- Two servos lie back to back in a crawler's tail. This part joins them at one end and holds them to the frame; a second one does so at the other end.
- Datum: the servos' middle plane, and the line of their ear holes.
- Ears: undersides 21.8 mm either side of the middle plane; two 2.9 mm holes in each, 10 mm apart. The cases begin 4 mm from the hole line, and their backs are 15.6 mm apart.
- Frame: a flat ledge 13 mm wide, 8 mm above the holes' mid-height, with two M2.5 threads 6.4 mm apart across it. At mid-travel they stand 2.1 mm from the hole line, toward the servos. Below the ledge 21 mm are free.
- The servos must shift 3.5 mm along the ledge to tension their chains, and then stay put.
- Each chain pulls up to 224 N along the ledge.
- Four a year.

Tensioning means the clamp screws need slots: 2.5 mm of screw plus 3.5 mm of travel makes them 6 mm long. The rib is 6.2 mm thick where it stands under the ears, which is too thin for that. A 3 mm pad, 13 mm wide, reaches in between the servos' backs and leaves 1.6 mm of wall at both ends of each slot.

Friction must hold the setting. An M2.5 screw at 0.55 N m clamps with about 0.55 / (0.2 × 0.0025) = 1.1 kN. The four screws of both ribs then hold 880 N at a friction of 0.2, against 448 N from both chains. Washers sit in a recess 0.5 mm deep and spread the load over the slots' edges.

The rib is milled from 6061, 43.6 mm long and 16 mm high. As the slots run through that height, they are milled half way from either edge. Each end has two M2.5 threads for a servo's ear.

The model, in FreeCAD:

```python
"""Servo rib. Its origin is the middle of the 6.2 mm thickness, in the servos' middle plane (z = 0): the ear holes' line is at x = 0.6, the servos lie toward -x, and y points up to the ledge at y = 8."""

import FreeCAD as App
import Part
from FreeCAD import Vector

THREAD_PITCH = {2: 0.4, 2.5: 0.45, 3: 0.5}  # ISO 261 coarse
CLEARANCE_HOLE = {2: 2.4, 2.5: 2.9, 3: 3.4}  # ISO 273 medium
EAR_THREAD = 6.3
SERVO_NOSE = 10
SERVO_TAIL = 30
FAST_H = 23
EAR_DROP = 9
EAR_L = 6.5
EAR_HOLES = [(x, y) for x in (SERVO_NOSE + 4, -SERVO_TAIL - 4) for y in (-5, 5)]  # standard 48 x 10 pattern
POST_T = 6.2  # under an ear
POST_X = (SERVO_NOSE + EAR_L - POST_T / 2, -SERVO_TAIL - EAR_L + POST_T / 2)
LEDGE_W = 13
REAR_SERVO_Z = 7.8
RIB_H = 16
RIB_SCREWS = (-3.2, 3.2)
RIB_TAKE_UP, RIB_EASE = 3, 0.5  # the servos slide forward as their chains wear, and back to close a new one
RIB_PAD_T, RIB_SEAT_W = 3, 14  # a pad between the servos makes room for the slots; the washers lie in a recess
WASHER_T = 0.5


def drill_size(size):
    return round(size - THREAD_PITCH[size], 2)


def drill_depth(size, depth):
    """A blind thread is drilled two pitches deeper."""
    return depth + 2 * THREAD_PITCH[size]


def drill(part, bores):
    """Cuts tapped holes into the part."""
    tools = []
    for size, depth, at, along in bores:
        tools.append(Part.makeCylinder(size / 2, depth, at, along))
        tools.append(Part.makeCylinder(drill_size(size) / 2, drill_depth(size, depth), at, along))
    return part.cut(tools)


def make_slot(x, z, length, width):
    """A slot along x, through the rib's height."""
    r = width / 2
    c = length / 2 - r
    y = -RIB_H / 2
    a, b = Vector(x - c, y, z - r), Vector(x + c, y, z - r)
    d, e = Vector(x + c, y, z + r), Vector(x - c, y, z + r)
    wire = Part.Wire([
        Part.LineSegment(a, b).toShape(),
        Part.Arc(b, Vector(x + c + r, y, z), d).toShape(),
        Part.LineSegment(d, e).toShape(),
        Part.Arc(e, Vector(x - c - r, y, z), a).toShape(),
    ])
    return Part.Face(wire).extrude(Vector(0, RIB_H, 0))


RIB_SLOT_X = -RIB_PAD_T / 2
RIB_HALF = REAR_SERVO_Z + FAST_H - EAR_DROP
POST_HOLES_AT = [(x - POST_X[0], y) for x, y in EAR_HOLES[:2]]
RIB_EAR_HOLES = [(2.5, EAR_THREAD, Vector(x, y, way * RIB_HALF), Vector(0, 0, -way)) for way in (-1, 1) for x, y in POST_HOLES_AT]


def make_servo_rib():  # its slots set the drive chains to 1 mm of sag; the screws are then tightened to 0.55 N m on dry faces
    post = Part.makeBox(POST_T, RIB_H, 2 * RIB_HALF, Vector(-POST_T / 2, -RIB_H / 2, -RIB_HALF))
    pad = Part.makeBox(RIB_PAD_T, RIB_H, LEDGE_W, Vector(-POST_T / 2 - RIB_PAD_T, -RIB_H / 2, -LEDGE_W / 2))
    part = post.fuse(pad).removeSplitter()
    recess = Part.makeBox(POST_T + RIB_PAD_T, WASHER_T, RIB_SEAT_W, Vector(-POST_T / 2 - RIB_PAD_T, -RIB_H / 2, -RIB_SEAT_W / 2))
    part = part.cut(recess)
    for z in RIB_SCREWS:
        part = part.cut(make_slot(RIB_SLOT_X, z, 2.5 + RIB_TAKE_UP + RIB_EASE, CLEARANCE_HOLE[2.5]))
    return drill(part, RIB_EAR_HOLES)


result = make_servo_rib()
Part.show(result)
```
